- Closes the wheeled base of a disinfection robot and carries the body above it, about 50 kg.
- Datum: robot axis, front −y. Underside 182 above the floor, inside covers of 245 inner radius.
- Stands on eight M6 posts: (±186,±110), (±117,197), (±70,−215).
- Carries six M8 body supports: (±45,−125), (±160,25), (±95,145).
- M4 fixings: wheel springs (±141,60), pushing up by up to 98 N each; cover brackets (±205,0); lidar (±32,−196); computer (±81,−32/−96); converters (102/178,−70) and (−86/66,34/90).
- Openings: harness Ø36 at (±128,100); leads and drain Ø18 at (−36,−218), (−107,45).
- Worst load: a 157 N level push, 780 above the deck.
- Units are fitted from above. 300 a year.

A flat disc does the whole job, so it is laser cut from 4 mm mild steel, drilled, tapped and powder coated. At 240 mm radius it clears the covers by 5 mm.

The push gives 157 N × 0.78 m = 122 N m. Over the 270 mm between front and rear supports that is 227 N on each front one, and with its share of the weight about 310 N. The nearest post is 93 mm away. Even a 100 mm wide strip acting as a cantilever sees 310 × 93/(100 × 4²/6) = 108 MPa, under half the yield.

Post and support holes are clearance holes, since those pieces bring their own threads. All the M4 holes are tapped in the plate, so that every unit can be screwed down from above with no nut to hold below.

The part in CadQuery (millimetres):

```python
"""Base deck."""

from math import cos, radians, sin
import cadquery as cq

SIDES = (1, -1)
SLOT_SCREW_X = 205
LIDAR_Y = -196
DECK_SCREW_R = 116
DISH_DRAIN_BEARING = 247
BASE_DECK_R, BASE_DECK_Z, BASE_DECK_TOP = 240, 182, 186
BASE_POST_XY = [(186, 110), (186, -110), (117, 197), (70, -215)]
FRONT_SUPPORT_XY = (45, -125)
REAR_SUPPORT_XY = [(160, 25), (95, 145)]
HARNESS_D = 36
HARNESS_XY = (128, 100)
NOSE_HOLE = (-36, -218)
LEAD_HOLE_D = 18
LIDAR_LUG = 32
BRACKET_SCREW_Y = 0
COMPUTER = (150, 88, 28), [(81, 32), (81, -32), (-81, 32), (-81, -32)], (0, -64)
CONVERTER = (64, 58, 22), [(38, 0), (-38, 0)], (140, -70)
RAIL_CONVERTER = (140, 74, 28), [(76, 28), (76, -28), (-76, 28), (-76, -28)], (-10, 62)
ARM_X = 136
ARM_T = 10
SPRING_Y = 60
CLEAR = {3: 3.4, 4: 4.5, 5: 5.5, 6: 6.6, 8: 9}


def around(r, bearing):
    return r * sin(radians(bearing)), -r * cos(radians(bearing))


def both(points):
    return [(s * x, y) for x, y in points for s in SIDES]


BASE_POSTS = both(BASE_POST_XY)
FRONT_SUPPORTS = both([FRONT_SUPPORT_XY])
SUPPORTS = FRONT_SUPPORTS + both(REAR_SUPPORT_XY)
ARM_MIDDLE_X = ARM_X + ARM_T / 2
SPRINGS = both([(ARM_MIDDLE_X, SPRING_Y)])
LIDAR_SCREWS = both([(LIDAR_LUG, LIDAR_Y)])
DISH_DRAIN_XY = around(DECK_SCREW_R, DISH_DRAIN_BEARING)
BRACKET_SCREWS = both([(SLOT_SCREW_X, BRACKET_SCREW_Y)])


def screws_of(unit):
    _, holes, (x, y) = unit
    return [(x + dx, y + dy) for dx, dy in holes]


deck = (
    cq.Workplane("XY", origin=(0, 0, BASE_DECK_Z))
    .circle(BASE_DECK_R)
    .pushPoints(BASE_POSTS)
    .circle(CLEAR[6] / 2)
    .pushPoints(SUPPORTS)
    .circle(CLEAR[8] / 2)
    .pushPoints(SPRINGS + BRACKET_SCREWS + LIDAR_SCREWS + screws_of(COMPUTER) + screws_of(CONVERTER) + screws_of(RAIL_CONVERTER))
    .circle(4 / 2)
    .pushPoints(both([HARNESS_XY]))
    .circle(HARNESS_D / 2)
    .pushPoints([NOSE_HOLE, DISH_DRAIN_XY])
    .circle(LEAD_HOLE_D / 2)
    .extrude(BASE_DECK_TOP - BASE_DECK_Z)
)

result = deck
```
